Below the screen of a serving robot, an infrared depth camera looks out through a slot at the floor ahead. A window must close the slot against steam and splashes and hide the camera.

- Slot: 92 × 19 mm with round ends, in a flat plastic wall.
- The window goes on the wall's inner face, which is flat for 54 mm either side of the slot's centre.
- Toward the screen, a ledge stands 13 mm from the slot's long centreline.
- The camera looks out 35° from square, tilted toward the screen's side.
- It needs clear infrared; guests should see only a dark surface.
- No load beyond wiping. 1,500 a year.

Dark to the eye and clear to infrared points to a filter-grade acrylic. A flat pane distorts the camera's slanted view least, and 1.5 mm is stiff enough for wiping while it keeps the path through the plastic short.

The pane is 102 × 25 mm. That leaves a border of 5 mm at the slot's ends and 3 mm along its sides for double-sided tape, which seals and holds it without screws in the camera's view. The width is as much as the ledge allows, with 0.5 mm to spare. The ends stop 3 mm short of where the wall begins to curve, so the tape lies flat all round.

I have it laser-cut from sheet, which needs no tool and leaves a smooth edge. The corners have a 4 mm radius.

The model, in build123d:

```python
"""Chin window."""

import math
from build123d import *

CHIN_SLOT = (92, 19)


def path(corners, close=False):
    """A wire through corners (x, y), rounded where a corner is (x, y, radius)."""
    points, ends = [Vector(c[0], c[1]) for c in corners], []
    for k, (corner, p) in enumerate(zip(corners, points)):
        if len(corner) < 3 or not corner[2]:
            ends.append((p, None, p))
            continue
        a, b = (points[k - 1] - p).normalized(), (points[(k + 1) % len(points)] - p).normalized()
        half, r = math.acos(a.dot(b)) / 2, corner[2]
        ends.append((p + a * r / math.tan(half), p + (a + b).normalized() * (r / math.sin(half) - r), p + b * r / math.tan(half)))
    edges = []
    for k, (first, middle, last) in enumerate(ends):
        if middle is not None:
            edges.append(Edge.make_three_point_arc(first, middle, last))
        following = ends[(k + 1) % len(ends)][0]
        if (close or k < len(ends) - 1) and (following - last).length > 1e-6:
            edges.append(Edge.make_line(last, following))
    return Wire(edges)


def outline(corners, plane=Plane.XY):
    """The face inside those corners, looking along the plane's normal."""
    turn = sum(a[0] * b[1] - a[1] * b[0] for a, b in zip(corners, corners[1:] + corners[:1]))
    return plane * Face(path(corners if turn > 0 else corners[::-1], close=True))


def both_sides(half):
    """Corners of the +x half, followed by their mirror images."""
    return half + [(-c[0], *c[1:]) for c in half[::-1]]


def pad(width, length, radius, z=0, inset=0):
    """A rounded rectangle at height z."""
    x, y, r = width / 2 - inset, length / 2 - inset, radius - inset
    return outline(both_sides([(x, -y, r), (x, y, r)]), Plane.XY.offset(z))


PANE_T = 1.5

with BuildPart() as pane:
    extrude(pad(CHIN_SLOT[0] + 10, CHIN_SLOT[1] + 6, 4), PANE_T)

result = pane.part
```
